A quadcopter's camera sits in a two-part case that tilts in a yoke. Design the rear half. Origin on the tilt axis (y) at mid-width; x points aft, z up.

- It meets the front half near x 0. That half is 27.6 mm wide and 19.4 mm high there, with corners of 3 mm radius, and has two 1.4 mm thread-forming screws coming through at (y, z) = (-5, ±4.4), which reach 3.5 mm past x 0.
- Both halves together must grip the tilt motor's bell on the left (11 mm across, with a flat at x 5, inward to y -9.8) and a hollow pin on the right (6.9 mm across, inward to y 11.4). Neither may slip.
- Leads from the pin cross to the camera in the front half.
- The yoke's bar stands at x 12.2, and three screw heads on it, between y -3.6 and 5.6, reach in to x 10.9. A fixed block on the bar, y 10.4 to 13 and z 3.4 to 5.2, reaches in to a radius of 10 mm and must stop the tilt at 25° up and 95° down.
- Silver finish, low weight, 50,000 a year.

Turning close to the yoke's bar calls for a round back, so the case is half a drum of 9.7 mm radius about the tilt axis, 2.5 mm clear of the bar and 1.2 mm clear of its screw heads. The round wall is 1.6 mm and the end walls, which hold the bell and the pin, are 2.4 mm; the inside is left open for the leads.

Both end edges of the drum have a 3 mm radius, to carry on the front half's rounded corners. Left sharp, the drum's four corners would stand 3 x (1.414 - 1) = 1.2 mm proud of those at the rim. The radius starts outside the seats of the bell and the pin, and leaves 1.5 mm of wall at the corners of the room inside. Only the two lugs still stand out at the rim, beside the right-hand corners, the upper by 0.5 mm and the lower by 1.8 mm: they run on to the rim so that they leave the mould.

The grip comes from the joint. The rim starts at x 0.25, so a slit stays between the halves and the screws clamp the bell and the pin instead of closing the case. The bell's seat has a matching flat, which fixes its angle as well. The two screw bosses run out to the wall, and their pilot holes end at x 6.

Two lugs reach a radius of 11.2 mm, in line with the yoke's block and 1 mm clear of the bar. The upper one stops the camera at 25° up, the lower one at 95° down.

It is moulded in ABS and painted silver. Parting at the rim lets the core form the room, both half seats and the pilot holes in one pull.

CAD program (CadQuery, mm):

```python
"""Camera back."""

import math
import cadquery as cq

DRAFT = 0.6
GIMBAL_PILOT = 1.1
TILT_UP = 20
TILT_DOWN = 90
OVERRUN = 5
DRUM_R = 9.7
TILT_MOTOR_D = 11
TILT_BELL = (9.8, 15.8)
TILT_FLAT = 5
TILT_STOP_Y, TILT_STOP_Z, TILT_LUG_R = (10.4, 13), (3.4, 5.2), 11.2  # a block on the yoke's bar, between two lugs of the camera
IDLER, IDLER_GAP = (7, 11, 3), 0.1  # bearing MR117, whose bore passes the camera's plugs, and the room for adhesive on each of its diameters
CAMERA_HALF = 13.8
CAMERA_EDGE = (3, 1.6)  # radius of the case's long edges at the axis and at the face
CAMERA_ROOM = (22.8, 15)
CAMERA_SCREWS = [(-5, 4.4), (-5, -4.4)]
CAMERA_SLIT = 0.25


def half_drum(r, start, end):
    """The half at x > 0 of a cylinder round the y axis, from y = start to y = end."""
    return (
        cq.Workplane("XZ", origin=(0, end, 0))
        .moveTo(0, -r)
        .threePointArc((r, 0), (0, r))
        .close()
        .extrude(end - start)
    )


def lean(height, angle=DRAFT):
    return height * math.tan(math.radians(angle))


def polar(r, angle):
    return r * math.cos(math.radians(angle)), r * math.sin(math.radians(angle))


def camera_bores():
    """Seats of the tilt motor's bell, with its flat, and of the hollow pin, half in each half of the case."""
    flat = cq.Workplane("YZ").rect(40, 40).extrude(TILT_FLAT + 0.05)
    bell = half_drum(TILT_MOTOR_D / 2, -CAMERA_HALF - 1, -TILT_BELL[0] + 0.3).intersect(flat)
    return [bell, half_drum((IDLER[0] - IDLER_GAP) / 2, CAMERA_ROOM[0] / 2 - 1, CAMERA_HALF + 1)]


def camera_bosses(r, wall, start):
    """Round the camera's screws and out to the wall, from x = start to the parting."""
    y, z = CAMERA_SCREWS[0]
    corner = r - 0.2
    return (
        cq.Workplane(cq.Plane(origin=(start, 0, 0), xDir=(0, 1, 0), normal=(-1, 0, 0)))
        .moveTo(y - r, wall)
        .lineTo(y - r, z - r + corner)
        .tangentArcPoint((corner, -corner))
        .lineTo(y + r - corner, z - r)
        .tangentArcPoint((corner, corner))
        .lineTo(y + r, wall)
        .close()
        .extrude(start, taper=DRAFT)
        .mirror("XY", union=True)
    )


def tilt_lugs():
    """On the camera's back: the upper one meets the yoke's stop as the camera looks up, the lower one as it looks down."""
    low, high = (math.degrees(math.asin(z / r)) for z, r in zip(TILT_STOP_Z, (TILT_LUG_R, DRUM_R + 0.3)))
    y0, y1 = TILT_STOP_Y
    sides = cq.Workplane("YZ").center((y0 + y1) / 2, 0).rect(y1 - y0 - 0.1, 40).extrude(DRUM_R, taper=1)
    lugs = []
    for angle in (high + TILT_UP + OVERRUN, low - TILT_DOWN - OVERRUN):
        foot, tip = polar(DRUM_R - 1, angle), polar(TILT_LUG_R, angle)
        lug = (
            cq.Workplane("XZ", origin=(0, y1, 0))
            .polyline([
                foot,
                tip,
                (CAMERA_SLIT, tip[1] + math.copysign(lean(tip[0], 1), angle)),
                (CAMERA_SLIT, math.copysign(DRUM_R - 1, angle)),
            ])
            .close()
            .extrude(y1 - y0)
        )
        lugs.append(lug.intersect(sides))
    return lugs


case = half_drum(DRUM_R, -CAMERA_HALF - 1, CAMERA_HALF + 1).intersect(
    cq.Workplane("YZ", origin=(CAMERA_SLIT, 0, 0))
    .rect(2 * CAMERA_HALF, 2 * (DRUM_R + 2))
    .extrude(DRUM_R + 1 - CAMERA_SLIT, taper=1)
)
case = (
    case.edges()
    .filter(lambda edge: edge.Center().x > 1 and abs(edge.Center().y) > CAMERA_HALF - 1)
    .fillet(CAMERA_EDGE[0])  # the drum's ends carry on the front half's corners
)

room = (
    half_drum(DRUM_R - 1.6, -CAMERA_HALF, CAMERA_HALF)
    .intersect(cq.Workplane("YZ").rect(CAMERA_ROOM[0], 2 * DRUM_R).extrude(DRUM_R, taper=1))
    .cut(camera_bosses(1.8, DRUM_R, DRUM_R))
)

for lug in tilt_lugs():
    case = case.union(lug)
case = case.cut(room)

pilots = (
    cq.Workplane("YZ", origin=(CAMERA_SLIT, 0, 0))
    .pushPoints(CAMERA_SCREWS)
    .circle((GIMBAL_PILOT + 0.05) / 2)
    .extrude(6 - CAMERA_SLIT, taper=0.5)
)
case = case.cut(pilots)
for bore in camera_bores():
    case = case.cut(bore)

result = case
```
